Inside a robot's hollow base, a circuit board has to stand upright where a fitter can plug into it through a window at the back (+x). Please design its support.

Datum: column axis x = y = 0, base plate's top z = 0. The plate has M5 threads at (−40, ±30), and the support goes in before the column is lowered over it. The board is 100 × 80 mm with M3 holes at ±45 and ±35 from its middle. That middle is at y = 0, z = 104, and the board's back is at x = −17. A motor hangs down to z = 195; keep within y ±60.

Two M5 earth points must also face the window, at y = 12 and −24, z = 44, with a good path to the base plate. Plugging pushes with up to 50 N toward −x. Dry, indoors. 1,500 a year.

One bend does the job: a foot on the base plate and an upright behind the board. I use 2 mm galvanised sheet, laser cut and bent. The zinc needs no paint, so the earth points conduct straight through the foot.

The upright is 108 mm wide, a little more than the board, and ends at z = 149, well under the motor. Its front face is at x = −23, which leaves 6 mm behind the board for solder joints. The foot points toward −x, the way the plugs push, so it props the upright.

A 50 N push at the top row of board holes, 137 mm above the bend's foot, gives 50 × 137 / (108 × 2² / 6) = 95 MPa. The sheet springs back from that.

Four 4.2 mm holes take self-clinching standoffs, and two 5 mm holes take earth studs below the board's lower edge, where a spanner reaches them. These six are drilled after cutting, because pressed-in parts need round, clean holes.

The part in FreeCAD (millimetres):

```python
"""Board stand. Heights here count from the base plate's underside: its top, the brief's z = 0, is at FOOT_Z = 16."""

import math
import FreeCAD as App
import Part
from FreeCAD import Vector

BACK = Vector(1, 0, 0)
CLEAR = {3: 3.4, 4: 4.5, 5: 5.5, 6: 6.6, 8: 9.0}  # ISO 273 medium
CLINCH = {3: 4.2, 4: 5.4}  # holes for self-clinching nuts and standoffs


def pair(*points):
    """Each point and its twin across the middle plane."""
    return [(x, side * y) for x, y in points for side in (1, -1)]


def corners(x, y):
    return pair((x, y), (-x, y))


FOOT_Z = 16
PANEL_T = 2
STAND_X, STAND_Z, STAND_HALF, STAND_SCREWS = -24, 165, 54, pair((-40, 30))
BOARD_Z = 120
BOARD_SCREWS = corners(45, 35)
BASE_EARTHS = [(12, 60), (-24, 60)]  # y and z of two studs in the board stand, which face the rear window


def folded(path, t, half):
    """Sheet of thickness t along the middle line path (x, z), a foot and an upright, bent at an inner radius of t."""
    (foot_x, foot_z), (x, _), (_, top) = path
    bend_x, bend_z = x - 1.5 * t, foot_z + 1.5 * t

    def point(px, pz):
        return Vector(px, -half, pz)

    def bend(radius):
        mid = radius * math.sqrt(0.5)
        return Part.Arc(point(bend_x, bend_z - radius),
                        point(bend_x + mid, bend_z - mid),
                        point(bend_x + radius, bend_z)).toShape()

    inner = [point(foot_x, foot_z + t / 2), point(bend_x, foot_z + t / 2),
             point(x - t / 2, bend_z), point(x - t / 2, top)]
    outer = [point(foot_x, foot_z - t / 2), point(bend_x, foot_z - t / 2),
             point(x + t / 2, bend_z), point(x + t / 2, top)]
    profile = Part.Wire([
        Part.makeLine(inner[0], inner[1]),
        bend(t),
        Part.makeLine(inner[2], inner[3]),
        Part.makeLine(inner[3], outer[3]),
        Part.makeLine(outer[3], outer[2]),
        bend(2 * t),
        Part.makeLine(outer[1], outer[0]),
        Part.makeLine(outer[0], inner[0]),
    ])
    return Part.Face(profile).extrude(Vector(0, 2 * half, 0))


STAND_PATH = [(STAND_X - 26, FOOT_Z + PANEL_T / 2), (STAND_X, FOOT_Z + PANEL_T / 2), (STAND_X, STAND_Z)]
STAND_HOLES = [(CLINCH[3], [(y, BOARD_Z + z) for y, z in BOARD_SCREWS]),
               (5, BASE_EARTHS)]

stand = folded(STAND_PATH, PANEL_T, STAND_HALF)
holes = [Part.makeCylinder(CLEAR[5] / 2, PANEL_T, Vector(x, y, FOOT_Z)) for x, y in STAND_SCREWS]
for d, at in STAND_HOLES:
    for y, z in at:
        holes.append(Part.makeCylinder(d / 2, PANEL_T, Vector(STAND_X - PANEL_T / 2, y, z), BACK))
stand = stand.cut(holes)

result = stand
Part.show(result)
```
